Design the part that carries a 28 x 28 mm camera (50 g; a bare 1.6 mm board or a housing up to 8 mm deep, fitted without tools, thin wire at its lower edge) on the tilting servo of a small indoor bracket, from 60 degrees forward to 90 back. With the origin on the tilt axis, x forward, y along the axis and z up, the servo's case reaches x = 6.1 and runs from z = -6.1 to 16.9, its ears seat at y = -2.5 facing +y, with 2.1 mm holes at x = 0, z = -8.5 and 19.3, open to a driver from -y; a fixed 4.8 mm pin runs from an arm's outer face at y = 16.4 to 19.2, and that face may stray 0.7 mm. Both arms fill 14.4 to 16.4 mm either side of centre with ends of 5.2 mm radius, the part goes on from the front with a sideways shift, it sees 0.177 N m at stall and a 4.9 N proof load, and 200,000 are needed yearly.

One piece has to grip a camera, bolt to two servo ears and turn on a pin. PA6 suits the springing clips, the thread-forming screws and the slow pivot, and injection moulding suits the quantity.

The 2 mm plate starts 0.2 mm ahead of the servo. Below the axis it narrows to 25 mm, to swing between arms 28.8 mm apart.

Two posts with 1.6 mm pilot holes meet the ears; stall loads each with 177 / 27.8 = 6.4 N. A heel and a gusset back the lower post against the screwdriver's thrust. The lug has a 5.1 mm bore and 0.8 mm end play, more than the 0.7 mm stray.

Side clips close from 28.2 to 27.6 mm over the first 2 mm and wedge a bare board down; hooks at 9.4 mm latch a housing. Lips stop it above and below, and a notch takes the wire.

Slots let core blades form the hooks. The post holes need two lifters, and the lug's eye a slide.

The model, in FreeCAD:

```python
"""Camera plate."""

import math
import FreeCAD as App
import Part
from FreeCAD import Vector

DRAFT = 1
SHUT_OFF = 3  # clips and slots lean so far, where steel shuts on steel
MARK_D, MARK_DEEP = 5, 0.1  # ejector marks
LIFTER_W, LIFTER_LAND = 5.5, 1  # the mould's lifters, one beside each servo post
SERVO_W = 12.2
SERVO_MID = -5.4
EAR_FOOT = 15.3
SPLINE_TOP = 29
EAR_PITCH = 27.8
HORN_T = 1.5
HORN_RECESS = 0.9
HORN_WEB = 0.8
HORN_FACE = SPLINE_TOP + HORN_WEB + HORN_RECESS  # above the servo's bottom
PILOT = 1.6
ARM_OUT = 16.4
EDGE_R = 0.4
SEAT_PLAY = 0.2  # between the servo's case and the plate's back
PIVOT_D, PIVOT_PLAY = 4.8, 0.3
TILT_SERVO_Y = HORN_FACE - ARM_OUT - HORN_T
PLATE_BACK, PLATE_T = SERVO_W / 2 + SEAT_PLAY, 2
PLATE_FACE = PLATE_BACK + PLATE_T
PLATE_W, PLATE_TOP, PLATE_CORNER = 34, 28.6, 9
TONGUE_W, TONGUE_TOP, TONGUE_FOOT = 25, 1.1, -8.4
CAMERA_W, CAMERA_PLAY = 28, 0.2
CAMERA_SEAT = CAMERA_W + CAMERA_PLAY  # between the clips' roots, and between the lips
CLIP_T, CLIP_H, CLIP_W, CLIP_Z = 1.4, 12, 14.2, 11.6
GRIP_GAP, GRIP_H = 27.6, 2  # the clips close in over the board's edges and wedge it down on the plate
CLIP_FOOT, HOOK, HOOK_H, HOOK_LAND, CLIP_TIP = 1, 0.5, 2.6, 0.3, 0.5  # the mouth between the tips is 29.6 wide
SLOT_W, SLOT_L, SLOT_R = 3.8, 15.8, 0.8  # a little longer than the clips, to round their roots
LIP_T, LIP_H, LIP_LAND, LIP_RAMP = 1.6, 2.7, 1.6, 35  # above its land each lip slopes away as a lead-in, in degrees
LIP_PITCH = CAMERA_SEAT + LIP_T
TOP_LIP, LOW_LIP = (0, CLIP_Z + LIP_PITCH / 2, 14.6), (-3.1, CLIP_Z - LIP_PITCH / 2, 7)  # y, z, length
NOTCH_Y, NOTCH_MOUTH, NOTCH_W, NOTCH_H, NOTCH_Z = 7.3, 2.2, 4.4, 1.6, -5.6  # takes the camera's wire
PEG_W, PEG_T, PEG_H, PEG_TIP_R, PEG_Z, PEG_PITCH = 2.5, 1.1, 3.6, 1, -7.1, 5
POST_Y = TILT_SERVO_Y - EAR_FOOT
POST_R, POST_SPREAD = 2.2, 2.3
EAR_LOW, EAR_HIGH = -SERVO_MID - EAR_PITCH / 2, -SERVO_MID + EAR_PITCH / 2
LOW_POST_T, HIGH_POST_T, HIGH_POST_TOP = 3.2, 2, 26
POSTS = [(EAR_LOW, LOW_POST_T, EAR_LOW + POST_SPREAD), (EAR_HIGH, HIGH_POST_T, HIGH_POST_TOP)]  # hole, thickness, top of the root
GUSSET_L, GUSSET_H, GUSSET_T = 4.2, 4.6, 1.8  # behind the lower post, against the driver's thrust
LUG_GAP = 0.8  # end play to the far arm, whose face strays by 0.7 at worst
LUG_T, LUG_R, LUG_ROOT = 1.6, 4.5, 15.5
LUG_IN = ARM_OUT + LUG_GAP
LUG_OUT = LUG_IN + LUG_T
TOP_MARK = (10.5, 23.2)
PLATE_MARKS = [TOP_MARK, *[(side * 6.5, z) for side in (-1, 1) for z in (0, CLIP_Z)]]
X_AXIS, Y_AXIS = Vector(1, 0, 0), Vector(0, 1, 0)


def tan(degrees):
    return math.tan(math.radians(degrees))


def polar(radius, degrees):
    return (radius * math.cos(math.radians(degrees)), radius * math.sin(math.radians(degrees)))


def rectangle(y, z, width, height, radius=0):
    """The corners of a rectangle about (y, z), as (y, z, radius)."""
    w, h = width / 2, height / 2
    return [(y - w, z - h, radius), (y + w, z - h, radius), (y + w, z + h, radius), (y - w, z + h, radius)]


def outline(x, corners, inset):
    """A closed wire at x through counter-clockwise corners (y, z, radius), with every side moved in by inset."""
    points = [Vector(x, y, z) for y, z, _ in corners]
    runs = []
    for i, point in enumerate(points):
        radius = corners[i][2]
        before = X_AXIS.cross((point - points[i - 1]).normalize())
        after = X_AXIS.cross((points[(i + 1) % len(points)] - point).normalize())
        inward = (before + after) * (1 / (1 + before.dot(after)))
        if radius:
            centre, r = point + inward * radius, radius - inset
            runs.append([centre - before * r, centre - inward * (r / inward.Length), centre - after * r])
        else:
            runs.append([point + inward * inset])
    edges = []
    for i, run in enumerate(runs):
        edges.append(Part.LineSegment(runs[i - 1][-1], run[0]).toShape())
        if len(run) == 3:
            edges.append(Part.Arc(*run).toShape())
    return Part.Wire(edges)


def drafted(x, corners, length, taper):
    """A solid from x along the x axis, whose sides lean in by taper."""
    ends = [outline(x, corners, 0), outline(x + length, corners, abs(length) * tan(taper))]
    return Part.makeLoft(ends, True, True)


def prism(points):
    """A polygon of (x, y) points, run out both ways along z."""
    corners = [Vector(x, y, -PLATE_TOP) for x, y in points]
    return Part.Face(Part.makePolygon(corners + corners[:1])).extrude(Vector(0, 0, 2 * PLATE_TOP))


def fin(y, radius, centre_z, root_low, root_high):
    """A round tip on the plane x = 0, run out by tangents to the plate's back."""

    def touch(root_z, side):
        rise = root_z - centre_z
        x, z = polar(radius, math.degrees(math.atan2(rise, PLATE_BACK) + side * math.acos(radius / math.hypot(PLATE_BACK, rise))))
        return Vector(x, y, centre_z + z)

    high, low = touch(root_high, 1), touch(root_low, -1)
    root = Part.makePolygon([low, Vector(PLATE_BACK, y, root_low), Vector(PLATE_BACK, y, root_high), high])
    tip = Part.Arc(high, Vector(-radius, y, centre_z), low).toShape()
    return Part.Face(Part.Wire(root.Edges + [tip]))


def clip_inside():
    """The inner line of the clip on +y as (x, y): root, the knee over the board's edge, and the throat under the hook."""
    throat = GRIP_GAP / 2 - (CLIP_H - HOOK_H - GRIP_H) * tan(SHUT_OFF)
    return [(PLATE_FACE, CAMERA_SEAT / 2), (PLATE_FACE + GRIP_H, GRIP_GAP / 2), (PLATE_FACE + CLIP_H - HOOK_H, throat)]


def clip_blade():
    """The room behind the hook on +y, from the slot in the plate's back up to the hook's underside."""
    under, outer = clip_inside()[-1][0], CAMERA_SEAT / 2 + PLATE_T * tan(SHUT_OFF)
    slot = rectangle(outer - SLOT_W / 2, CLIP_Z, SLOT_W, SLOT_L, SLOT_R)
    return drafted(PLATE_BACK, slot, under - PLATE_BACK, SHUT_OFF)


def clip():
    """The clip on +y. It springs by its own bending and by the twist of the strip that its slot frees."""
    inside = clip_inside()
    (under, throat), tip, root = inside[-1], PLATE_FACE + CLIP_H, CAMERA_SEAT / 2 + CLIP_T
    back = root - (CLIP_H - CLIP_FOOT) * tan(DRAFT)
    profile = prism([
        *inside, (under, throat - HOOK), (under + HOOK_LAND, throat - HOOK + HOOK_LAND * tan(SHUT_OFF)), (tip, back - CLIP_TIP), (tip, back),
        (PLATE_FACE + CLIP_FOOT, root), (PLATE_FACE, root + CLIP_FOOT),
    ])
    return profile.common(drafted(PLATE_FACE, rectangle(root, CLIP_Z, PLATE_W, CLIP_W), CLIP_H, DRAFT))


def lips():
    """The two lips that stop the camera above and below."""
    ramp = drafted(PLATE_FACE + LIP_LAND, rectangle(0, CLIP_Z, PLATE_W, CAMERA_SEAT), LIP_H, -LIP_RAMP)
    parts = []
    for y, z, length in (TOP_LIP, LOW_LIP):
        lip = drafted(PLATE_FACE, rectangle(y, z, length, LIP_T, 0.5), LIP_H, DRAFT)
        lip = lip.makeFillet(0.3, [e for e in lip.Edges if e.CenterOfMass.x > PLATE_FACE + LIP_H - 0.01])
        parts.append(lip.cut(ramp))
    return parts


def pegs():
    """The two round-tipped pegs beside the wire's notch."""
    peg = drafted(PLATE_FACE, rectangle(NOTCH_Y, PEG_Z, PEG_W, PEG_T), PEG_H, DRAFT)
    tip = [e for e in peg.Edges if e.CenterOfMass.x > PLATE_FACE + PEG_H - 0.01 and abs(e.CenterOfMass.z - PEG_Z) < 0.1]
    peg = peg.makeFillet(PEG_TIP_R, tip)
    peg = peg.makeFillet(0.3, [e for e in peg.Edges if e.CenterOfMass.x > PLATE_FACE + 0.1 and abs(e.CenterOfMass.z - PEG_Z) > 0.1])
    return [peg.translated(Vector(0, side * PEG_PITCH / 2, 0)) for side in (-1, 1)]


def post(hole_z, thickness, root_top):
    """A post for one of the SG90's ears: flat on the ear's side, drafted on the other."""
    body = fin(POST_Y, POST_R, hole_z, hole_z - POST_SPREAD, root_top).extrude(Vector(0, 2 * thickness, 0))
    body = body.cut(Part.makeCylinder(PILOT / 2, 2 * thickness, Vector(0, POST_Y, hole_z), Y_AXIS))
    back, reach = POST_Y + thickness, 10
    lean = reach * tan(DRAFT)
    return body.common(prism([(-reach, POST_Y - 1), (reach, POST_Y - 1), (reach, back + lean), (-reach, back - lean)]))


def heel():
    """Carries the lower post's root on over the tongue's end, so that all of it is joined to the plate"""
    foot, depth = EAR_LOW - POST_SPREAD, LOW_POST_T + PLATE_BACK * tan(DRAFT)
    block = drafted(PLATE_BACK, rectangle(POST_Y + depth / 2, foot + POST_SPREAD, depth, 2 * POST_SPREAD), PLATE_T, DRAFT)
    top = TONGUE_FOOT + 2 * EDGE_R
    start = Vector(PLATE_BACK, POST_Y, foot)
    wedge = Part.makePolygon([start, Vector(PLATE_FACE, POST_Y, top), Vector(PLATE_BACK, POST_Y, top), start])
    return block.common(Part.Face(wedge).extrude(Vector(0, depth, 0)))


def gusset():
    """A rib from the lower post's back along the tongue; it ends clear of the screw's point."""
    back = POST_Y + LOW_POST_T
    length = LOW_POST_T + GUSSET_L
    middle = (POST_Y + LOW_POST_T / 2 + length / 2, (TONGUE_FOOT + EAR_LOW + POST_SPREAD) / 2)
    rib = drafted(PLATE_BACK, rectangle(*middle, length, GUSSET_T), -GUSSET_H, DRAFT)
    return rib.common(prism([
        (PLATE_BACK, POST_Y), (PLATE_BACK, back + GUSSET_L), (PLATE_BACK - GUSSET_H, back), (PLATE_BACK - GUSSET_H, POST_Y),
    ]))


def lug():
    """The eyed lug that turns on the far arm's pin."""
    body = fin(LUG_OUT, LUG_R, 0, TONGUE_TOP, LUG_ROOT).extrude(Vector(0, -2 * LUG_T, 0))
    body = body.cut(Part.makeCylinder((PIVOT_D + PIVOT_PLAY) / 2, 2 * LUG_T, Vector(0, LUG_OUT, 0), Vector(0, -1, 0)))
    reach = 10
    lean = reach * tan(DRAFT)
    return body.common(prism([(-reach, LUG_IN + lean), (reach, LUG_IN - lean), (reach, LUG_OUT + 1), (-reach, LUG_OUT + 1)]))


def notch():
    """Keyhole notch for the camera's wire"""
    r = NOTCH_H / 2
    left, right = NOTCH_Y - NOTCH_W / 2 + r, NOTCH_Y + NOTCH_W / 2 - r
    low, high = NOTCH_Z - r, NOTCH_Z + r
    slot = Part.Wire([
        Part.LineSegment(Vector(PLATE_BACK, left, low), Vector(PLATE_BACK, right, low)).toShape(),
        Part.Arc(Vector(PLATE_BACK, right, low), Vector(PLATE_BACK, right + r, NOTCH_Z), Vector(PLATE_BACK, right, high)).toShape(),
        Part.LineSegment(Vector(PLATE_BACK, right, high), Vector(PLATE_BACK, left, high)).toShape(),
        Part.Arc(Vector(PLATE_BACK, left, high), Vector(PLATE_BACK, left - r, NOTCH_Z), Vector(PLATE_BACK, left, low)).toShape(),
    ])
    depth = NOTCH_Z - TONGUE_FOOT + 1
    mouth = Part.makeBox(PLATE_T, NOTCH_MOUTH, depth, Vector(PLATE_BACK, NOTCH_Y - NOTCH_MOUTH / 2, NOTCH_Z - depth))
    return Part.Face(slot).extrude(Vector(PLATE_T, 0, 0)).fuse(mouth)


wide, narrow = PLATE_W / 2, TONGUE_W / 2
side_clip, blade = clip(), clip_blade()
plate = drafted(
    PLATE_BACK,
    [
        (-wide, PLATE_TOP, PLATE_CORNER), (-wide, TONGUE_TOP, 0), (-narrow, TONGUE_TOP, 0), (-narrow, TONGUE_FOOT, 1), (narrow, TONGUE_FOOT, 1),
        (narrow, TONGUE_TOP, 0), (LUG_OUT, TONGUE_TOP, 0), (LUG_OUT, LUG_ROOT, 0), (wide, LUG_ROOT + PLATE_T, 0), (wide, PLATE_TOP, PLATE_CORNER),
    ],
    PLATE_T, DRAFT,
)
plate = plate.makeFillet(EDGE_R, [e for e in plate.Edges if e.CenterOfMass.x > PLATE_FACE - 0.01])
for y, z in PLATE_MARKS:
    plate = plate.cut(Part.makeCylinder(MARK_D / 2, MARK_DEEP, Vector(PLATE_BACK, y, z), X_AXIS))
# The upper lifter lies a little low, so that it doesn't drag, and leaves a pad
pad = Part.makeBox(
    MARK_DEEP, LIFTER_W, HIGH_POST_TOP - EAR_HIGH + POST_SPREAD + 2 * LIFTER_LAND,
    Vector(PLATE_BACK - MARK_DEEP, POST_Y - LIFTER_W, EAR_HIGH - POST_SPREAD - LIFTER_LAND),
)
plate = plate.cut(notch())
# Side clips, with the slots through which their hooks are moulded
plate = plate.cut(blade).cut(blade.mirror(Vector(0, 0, 0), Y_AXIS))
clips = [side_clip, side_clip.mirror(Vector(0, 0, 0), Y_AXIS)]
posts = [post(*sizes) for sizes in POSTS]

result = plate.multiFuse([pad, *lips(), *pegs(), *clips, *posts, heel(), gusset(), lug()]).removeSplitter()
Part.show(result)
```
